- Keeps the motor cables of a steered wheel away from its tyre.
- Datum: the steering axis on the carrier's underside; y along the axle, z down.
- Above it: an 80 round opening and a 16 wide groove along y, both open downward, with cables of 4 to 7 mm in them.
- The carrier has four M4 threads at (±28, ±37).
- Two bars flank it with faces at x ±38, and two fork plates at y ±42.
- The tread turns at z 16 and throws up grit and wet putty.
- Load: the cables' weight and what the tyre throws. It comes off whenever a cable is changed.
- 400 a year.

There are only 16 mm between carrier and tread, so the cover has to be thin and flat. A 2 mm plate of 5052, laser cut with no bends, leaves 14 mm to the tyre. The button heads of the M4 screws stand out another 2.2 mm, but to the side of the tyre's highest line. The alloy needs no coating against wash water.

It measures 75 × 83 mm, which is 0.5 mm less than the space on every side, so it drops in between bars and forks without fitting. The round opening is a little wider than the cover along x, but the flanking bars close those slivers. Four 4.5 mm holes give the screws some play. Corners are rounded to 2 mm.

CAD program (build123d, mm):

```python
"""Cable cover."""

from functools import cache
from build123d import *

def grid(us, vs):
    return [(u, v) for u in us for v in vs]


def both(size, middle=0):
    return middle - size, middle + size


CLEAR = {3: 3.4, 4: 4.5, 5: 5.5, 6: 6.6, 8: 9, 10: 11, 12: 13.5}  # ISO 273, medium
GUARD_THICK = 2
FORK_Y = (42, 54)
WAY_COVER_SCREWS = grid(both(28), both(37))
BRIDGE_X = (38, 78)
GAP = 1
ADD, CUT = Mode.ADD, Mode.SUBTRACT
CENTRE = ((0, 0),)
FLIP = Rot(180, 0, 0)
TOWARD = {"+z": Rot(0, 0, 0), "-z": FLIP, "+x": Rot(0, 90, 0), "-x": Rot(0, -90, 0), "+y": Rot(-90, 0, 0), "-y": Rot(90, 0, 0)}


def point(axis, level, spot):
    """A point at that level along the axis; the spot holds the other two coordinates in the order x, y, z."""
    u, v = spot
    return {"x": (level, u, v), "y": (u, level, v), "z": (u, v, level)}[axis]


def rods(d, span, spots=CENTRE, axis="z", at=Location(), mode=ADD):
    with Locations(*[at * Pos(point(axis, sum(span) / 2, spot)) * TOWARD["+" + axis] for spot in spots]):
        Cylinder(d / 2, abs(span[1] - span[0]), mode=mode)


def holes(d, span, spots=CENTRE, axis="z", at=Location()):
    """Plain holes; a tapped hole is drawn at its thread's diameter."""
    rods(d, span, spots, axis, at, CUT)


def outline(corners, plane=Plane.XY):
    """A sketch through corners (u, v), or (u, v, radius) where they are rounded."""
    with BuildSketch() as sketch:
        Polygon(*[c[:2] for c in corners], align=None)
        for u, v, radius in (c for c in corners if len(c) > 2):
            fillet(sketch.vertices().sort_by_distance((u, v, 0))[0], radius)
    return plane * sketch.sketch


def rectangle(us, vs, radius=0):
    return [(u, v, radius) if radius else (u, v) for u, v in ((us[0], vs[0]), (us[1], vs[0]), (us[1], vs[1]), (us[0], vs[1]))]


def prism(corners, span, axis="z", mode=ADD):
    plane = {"x": Plane.YZ.offset(span[0]), "y": Plane.XZ.offset(-span[0]), "z": Plane.XY.offset(span[0])}[axis]
    extrude(outline(corners, plane), span[1] - span[0], dir=point(axis, 1, (0, 0)), mode=mode)


@cache
def make_cable_cover():
    """Shuts the carrier's bore and groove over the tyre, from bridge to bridge."""
    with BuildPart() as cover:
        prism(rectangle(both(BRIDGE_X[0] - GAP / 2), both(FORK_Y[0] - GAP / 2), 2), (0, GUARD_THICK))
        holes(CLEAR[4], (0, GUARD_THICK), WAY_COVER_SCREWS)
    return cover.part


result = make_cable_cover()
```
